Inside a wall air conditioner, two foam-covered copper pipes run down one behind the other, 20.4 and 23.5 mm across over their foam. Something must hold them against a fixed rest behind, so that a fitter who tugs the pipes with 50 N doesn't strain the brazed joints above. Two plastic pillars stand 36 mm apart, one on each side of the pipes, with flat ends about 7 mm across and pilot holes for 3.5 mm screws. The front pipe's foam stands just under 1 mm proud of those ends. The place is cool and may be damp. We need 200,000 a year.

With the pillars level and the foam slightly proud, a straight bar is enough: the two screws draw it down until it meets the pillars, and the foam is nipped by a set amount without being crushed.

The bar is 44 x 8 x 3.5 mm, with two 3.9 mm holes at 36 mm. If the whole tug pulls forward at mid-span, the moment is 50 x 36 / 4 = 450 N·mm and the stress 450 / 16.3 = 28 MPa. PP with 30% glass carries that, and damp doesn't harm it. A pull along the pipes is held only by the grip on their foam, which is to be tested.

It is injection moulded with one pull and gated at one end. The corners are rounded to 2 mm, and the sides have 0.6 degrees of draft.

The model, in CadQuery:

```python
"""Pipe clamp. A bar that two screws draw down on the pipes' foam."""

import cadquery as cq

DRAFT = 0.6
CLEAR = 3.9
STRAP_T = 3.5
CLAMP_PITCH = 36

pitch = CLAMP_PITCH
clear = CLEAR

outline = cq.Sketch().rect(pitch + 8, 8).vertices().fillet(2)

strap = (
    cq.Workplane("XY")
    .placeSketch(outline)
    .extrude(STRAP_T, taper=DRAFT)
    .faces(">Z")
    .workplane(origin=(0, 0, STRAP_T))
    .rarray(pitch, 1, 2, 1)
    .hole(clear)
)

result = strap
```
